Under a chiller's roof fan hangs a deck that carries the fan's air ring and guards the blades while a side of the cabinet is open. Datum: fan axis and the ring's lower face; x to the rear, y to the filter side, in mm.
- The ring is welded on by its flat rim, radius 268.5 to 278.5.
- Four M6 bolts hang the deck from the roof, at radius 300 and 45° to the axes.
- The rotor turns 14.5 above the datum, the blade tips about 11.
- A separate rib, 20 wide, is to be welded beneath along x, through the axis.
- The fan's cable passes at (−290, 185) in a grommet for a 12 mm hole.
- An electrical box stands at x −333.5; pipe elbows end 8.5 below the datum.
- No 12 mm finger may pass. Air: about 4,300 m³/h upward (estimate).
- 400 a year.

Guarding and airflow pull against each other here. Slots 6 mm wide keep a 12 mm finger out, and webs of only 3 mm between them leave about 0.131 m² open, so the air passes at 4,300 / 3,600 / 0.131 = 9.1 m/s.

I laser cut the deck from 1.5 mm galvanised sheet, which makes so many slots without a punch tool, and bend up an 18 mm edge all round to keep it flat.

The slots stay within a radius of about 264 mm, so the ring's rim has solid sheet to be welded to. They run across the rib and stop 11.5 mm either side of its middle, which leaves a 23 mm band for its welds. Each long slot is also broken 132 mm from the middle, where a cross web ties the thin strips together.

The deck is 650 × 570 mm. That takes in the hanging bolts and the cable's hole, and ends 8.5 mm from the electrical box.

The part in build123d (millimetres):

```python
"""Fan deck. Slotted under the fan, which it guards while a side panel is off.

z = 0 is the sheet's underside, 1.5 below the datum; the ring stands on the sheet's top.
"""

import math
from build123d import *

CUT = Mode.SUBTRACT


def polar(radius, angle, z=0, about=(0, 0)):
    return (about[0] + radius * math.cos(math.radians(angle)), about[1] + radius * math.sin(math.radians(angle)), z)


CLEAR_M6 = 7
GROMMET_HOLE = 12
SHEET = 1.5
CORNER_GAP = 0.4
FAN = (53, 0)
FAN_DECK = (650, 570, 18)
DECK_SLOT = 6
DECK_WEB = 3
SLOTTED_R = 264
DECK_RIB = (20, 18, 620)
FAN_BOLTS = [polar(300, a)[:2] for a in range(45, 360, 90)]
FAN_LEAD = (FAN[0] - 290, 185)


def outline(*points):
    """A closed outline through (x, y) or (x, y, corner radius)."""
    with BuildSketch() as sketch:
        with BuildLine():
            Polyline(*[p[:2] for p in points], close=True)
        make_face()
        for p in points:
            if len(p) > 2:
                fillet(sketch.vertices().sort_by_distance((*p[:2], 0))[0], p[2])
    return sketch.sketch


def folded(t, *line):
    """The section of a sheet that lies to the left of the line, bent to an inside radius of one thickness."""
    points = [Vector(p) for p in line]
    lefts = [(b - a).normalized().rotate(Axis.Z, 90) for a, b in zip(points, points[1:])]
    face, back = [], []
    for p, before, after in zip(points, [lefts[0], *lefts], [*lefts, lefts[-1]]):
        q, turn = p + (before + after) * (t / (1 + before.dot(after))), before.cross(after).Z
        on_face, on_back = ((), ()) if abs(turn) < 1e-6 else ((2 * t,), (t,)) if turn > 0 else ((t,), (2 * t,))
        face.append((p.X, p.Y, *on_face))
        back.append((q.X, q.Y, *on_back))
    return outline(*face, *back[::-1])


def prism(sketch, plane, start, end, mode=Mode.ADD):
    extrude(plane.offset(start) * sketch, end - start, dir=plane.z_dir, mode=mode)


def circles(d, spots=((0, 0),), bore=0):
    with BuildSketch() as sketch:
        with Locations(*[s[:2] for s in spots]):
            Circle(d / 2)
            if bore:
                Circle(bore / 2, mode=CUT)
    return sketch.sketch


def oblongs(w, h, r=0, spots=((0, 0),)):
    with BuildSketch() as sketch:
        with Locations(*spots):
            RectangleRounded(w, h, r) if r else Rectangle(w, h)
    return sketch.sketch


def holes(d, spots, plane=Plane.XY, start=-5, end=5):
    prism(circles(d, spots), plane, start, end, CUT)


def tray(length, width, depth, t, closed=False):
    """A sheet on z = 0 with four flanges folded up, and relieved corners; closed: the flanges run on until they lap."""
    for plane, span, run, short in ((Plane.XZ, length, width, t + CORNER_GAP), (Plane.YZ, width, length, 0)):
        prism(folded(t, (-span / 2, depth), (-span / 2, 0), (span / 2, 0), (span / 2, depth)), plane, 2 * t - run / 2, run / 2 - 2 * t)
        if closed:
            prism(oblongs(t, depth - 2 * t, 0, [(s * (span - t) / 2, depth / 2 + t) for s in (-1, 1)]), plane, short - run / 2, run / 2 - short)


pitch, row = DECK_SLOT + DECK_WEB, SLOTTED_R / 2
columns = int(SLOTTED_R / pitch) - 1
with BuildPart() as p:
    tray(*FAN_DECK, SHEET)
    slots = {}
    for x in [k * pitch for k in range(-columns, columns + 1)]:
        reach = pitch * (math.sqrt(SLOTTED_R**2 - x**2) // pitch)
        for start, end in ((DECK_RIB[0] / 2, min(row, reach)), (row, reach)):
            if end - start > 2 * pitch:
                slots.setdefault(end - start - DECK_WEB, []).extend((x, s * (start + end) / 2) for s in (-1, 1))
    extrude([face for length, spots in slots.items() for face in oblongs(DECK_SLOT, length, 0, spots).faces()], SHEET, mode=CUT)
    holes(CLEAR_M6, FAN_BOLTS)
    holes(GROMMET_HOLE, [(FAN_LEAD[0] - FAN[0], FAN_LEAD[1])])

result = p.part
```
